One pole of an indoor air circuit breaker needs its fixed lower conductor, 1,500 a year, to carry 2,000 A from two contacts to a 100 mm wide busbar with three M12 bolts at 25 mm pitch, 16 mm from the front end. Measured from that end and to each side of the middle, M6 bolts pass through to a spacer above at 45 and 33.5 mm; M6 screws hold a transformer's foot at 112 and 18 mm and two 25 mm wide beams, one on top at 132 and one beneath at 202, both 33.5 mm out; an arc runner's M5 screws enter at 207 and 18 mm. The contacts, 29 x 10 x 4 mm with corners rounded to 3.5 mm, are centred at 183 and 22.5 mm with their faces 3 mm up, the transformer's window is 101 x 16 mm, and a fault pushes the conductor down with 6.6 kN.

Busbar and transformer window settle the section: 100 x 15 mm bar slips through 101 x 16 mm and runs at 2,000 / 1,500 = 1.3 A/mm², or 1.5 beside the two 6.6 mm bolt holes. ETP copper comes as stock bar in this size, so it is only sawn, drilled and milled. The length of 215 mm covers the rear beam, whose far edge lies at 214.5 mm.

The M6 and M5 threads go right through. The upper beam's screws, which the fault pulls on, can then use up to 15 mm of soft copper, 2.5 diameters. Two milled seats, 29.2 x 10.2 mm and 1 mm deep, place the contacts for brazing with 0.1 mm of play all round and leave them 3 mm proud. The palm holes are 13 mm, countersunk to 14 mm on top. Silver, plated after brazing, keeps the bolted joints' resistance low.

The model, in build123d:

```python
"""Lower terminal."""

from build123d import *

M6_CLEAR = 6.6
BRAZE_PLAY = 0.2
BAR_W, BAR_T, BAR_EDGE = 100, 15, 1
LOWER_Z = 35
LOWER_L = 215
PALM_HOLE, PALM_PITCH, PALM_Y, PALM_SINK = 13, 25, 16, 14
BOLT_X = 33.5
BOLT_Y = 45
BEAM_H = 20
BEAMS = [(132, LOWER_Z + BAR_T + BEAM_H / 2), (202, LOWER_Z - BEAM_H / 2)]
PIVOT = (109, 87)
SPINDLE_AT = (52, -20)
FINGERS = 8
FINGER_PITCH = 9
MAIN_REACH = 22
ARCING_REACH = 46
MAIN_CONTACT_L = 29
CONTACT_W = 10
CONTACT_R = 3.5
CONTACT_SEAT = 1
RUNNER_SCREW_X = 18
FOOT_SCREW_X = 18
FOOT_SCREW_Y = 112
FINGER_XS = [(k - (FINGERS - 1) / 2) * FINGER_PITCH for k in range(FINGERS)]
MAIN_X, MAIN_Y, ARCING_Y = FINGER_XS[-2], *(PIVOT[0] + SPINDLE_AT[0] + reach for reach in (MAIN_REACH, ARCING_REACH))
CONTACT_POCKET = (MAIN_CONTACT_L + BRAZE_PLAY, CONTACT_W + BRAZE_PLAY, CONTACT_R)
BAR_THREADS = [(FOOT_SCREW_X, FOOT_SCREW_Y), *[(BOLT_X, y) for y, _ in BEAMS]]  # (x, y) of the M6 pairs in the lower terminal


def terminal(length, holes):
    """A bar with its palm, and pairs of holes (x, y, diameter)."""
    with BuildPart() as part:
        with BuildSketch(Plane.XZ):
            RectangleRounded(BAR_W, BAR_T, BAR_EDGE, align=(Align.CENTER, Align.MIN))
        extrude(amount=-length)
        for x, y, diameter in holes:
            with Locations((-x, y), (x, y)):
                Hole(diameter / 2)
        with Locations((0, PALM_Y, BAR_T)), GridLocations(PALM_PITCH, 0, 3, 1):
            CounterSinkHole(PALM_HOLE / 2, PALM_SINK / 2, counter_sink_angle=90)
    return part.part


with BuildPart() as part:
    add(terminal(LOWER_L, [(BOLT_X, BOLT_Y, M6_CLEAR), (RUNNER_SCREW_X, ARCING_Y, 5), *[(*place, 6) for place in BAR_THREADS]]))
    with BuildSketch(Plane.XY.offset(BAR_T)), Locations((-MAIN_X, MAIN_Y), (MAIN_X, MAIN_Y)):
        RectangleRounded(*CONTACT_POCKET)
    extrude(amount=-CONTACT_SEAT, mode=Mode.SUBTRACT)

result = part.part
```
